The encoder at the tail of a servo motor has an open circuit board on its back. Cover it against dust, stray leads and fingers during service.

z = 0 is the board's top. The board is 61 in diameter and 1.6 thick, and lies on an aluminium body of 62. That body has M2.5 threads at radius 27.5, at 0° and 180°, under clearance holes in the board. A connector socket, 14 wide and 6.3 high, opens toward 90° with its mouth 28 from the axis; its plug ends 30.5 from the axis, is held by a latch, and goes in and out with the cover on. An M5 screw on the axis, with a head of 8.5, fixes the whole encoder to the shaft and is also driven with the cover on.

Leads loop behind it from z = 13.5. It is about 107 °C in there, with the motor's vibration. Yearly need: 5,000.

It is a shallow cup with 1.8 mm walls. Inside it is 7 mm high, which clears the socket, and its top lies at 8.8, well short of the leads.

A skirt reaches 5 mm below the board's top, so it laps the aluminium body by 3.4 and centres there with 0.3 to 0.35 mm of play all round. Two posts, 5 mm across, stand on the board over the threads. The screws pass through them, so their force goes straight into board and body and doesn't bend the roof. A small web ties each post to the wall.

A window 15 wide at the top and slightly wider at the foot runs up from the skirt's edge and on through the roof, in to 28 from the axis. It lets the plug slide in, and its open foot saves a slide in the mould. The plug's end sits 2.5 mm inside the cover's outside; under a closed roof its latch couldn't be pressed, and the plug wouldn't come out with the cover on. Through the open roof a fingernail or a small screwdriver reaches the latch. The plug itself lies over most of the strip of board that this bares.

A 10 mm hole in the middle passes the M5 screw and its key. Left open, it lets dust and the end of a stray lead reach the board and the encoder's inside. A polyimide sticker, 16 mm across, closes it once the screw is tight; its silicone adhesive stands the heat. It is peeled off to reach the screw again, and a new one goes on afterwards.

Glass-filled PBT stands 107 °C and insulates. Moulding gives posts, window and skirt in one shot.

The part in CadQuery (millimetres):

```python
"""Encoder cover. Its two posts stand on the board at z = 0; its skirt centres on the body."""

import cadquery as cq

ENCODER_D = 62
CENTRE_HOLE = 10  # a polyimide sticker closes it once the screw is tight
BOARD_SCREW_R = 27.5
COVER_WALL, COVER_ROOM, COVER_SKIRT, COVER_POST, COVER_ANGLES = 1.8, 7, 5, 5, (0, 180)
SOCKET_W = 14
SOCKET_MOUTH = 28
CLEARANCE = {2.5: 2.7, 3: 3.4, 4: 4.5, 5: 5.5, 6: 6.6, 8: 9}


def around(radius):
    """A workplane with a point at that radius for each post."""
    return cq.Workplane("XY").polarArray(radius, COVER_ANGLES[0], 360, len(COVER_ANGLES))


def cones(bottom, top, height):
    """A cone from z = 0 at each board screw."""
    cone = cq.Solid.makeCone(bottom, top, height)
    return around(BOARD_SCREW_R).eachpoint(lambda loc: cone.moved(loc))


def cover_window():
    """It runs up through the roof, in to the socket's mouth, so that the plug's latch can be pressed."""
    half, above = SOCKET_W / 2 + 0.5, COVER_ROOM + COVER_WALL + 1
    return (
        cq.Workplane("XZ", origin=(0, SOCKET_MOUTH, 0))
        .polyline([(-half - 0.6, -COVER_SKIRT), (half + 0.6, -COVER_SKIRT), (half, above), (-half, above)])
        .close()
        .extrude(-ENCODER_D)
    )


inner, top = ENCODER_D / 2 + 0.35, COVER_ROOM + COVER_WALL

cover = (
    cq.Workplane("XZ")
    .polyline([
        (inner, -COVER_SKIRT),
        (inner + COVER_WALL, -COVER_SKIRT),
        (inner + COVER_WALL - 0.25, top),
        (CENTRE_HOLE / 2, top),
        (CENTRE_HOLE / 2, COVER_ROOM),
        (inner - 0.2, COVER_ROOM),
    ])
    .close()
    .revolve(360, (0, 0, 0), (0, 1, 0))
)
cover = cover.faces(">Z").edges("%CIRCLE").edges(cq.selectors.RadiusNthSelector(-1)).fillet(2.5)
cover = cover.edges("%CIRCLE").filter(lambda e: abs(e.radius() - (inner - 0.2)) < 0.001).fillet(0.8)

rib = COVER_POST - 0.5
ribs = around(BOARD_SCREW_R + rib / 2).rect(rib, 1.4).extrude(COVER_ROOM, taper=-0.7)

result = (
    cover
    .union(cones(COVER_POST / 2, COVER_POST / 2 + 0.12, COVER_ROOM))
    .union(ribs)
    .cut(cones(CLEARANCE[2.5] / 2 + 0.1, CLEARANCE[2.5] / 2, top))
    .cut(cover_window())
)
```
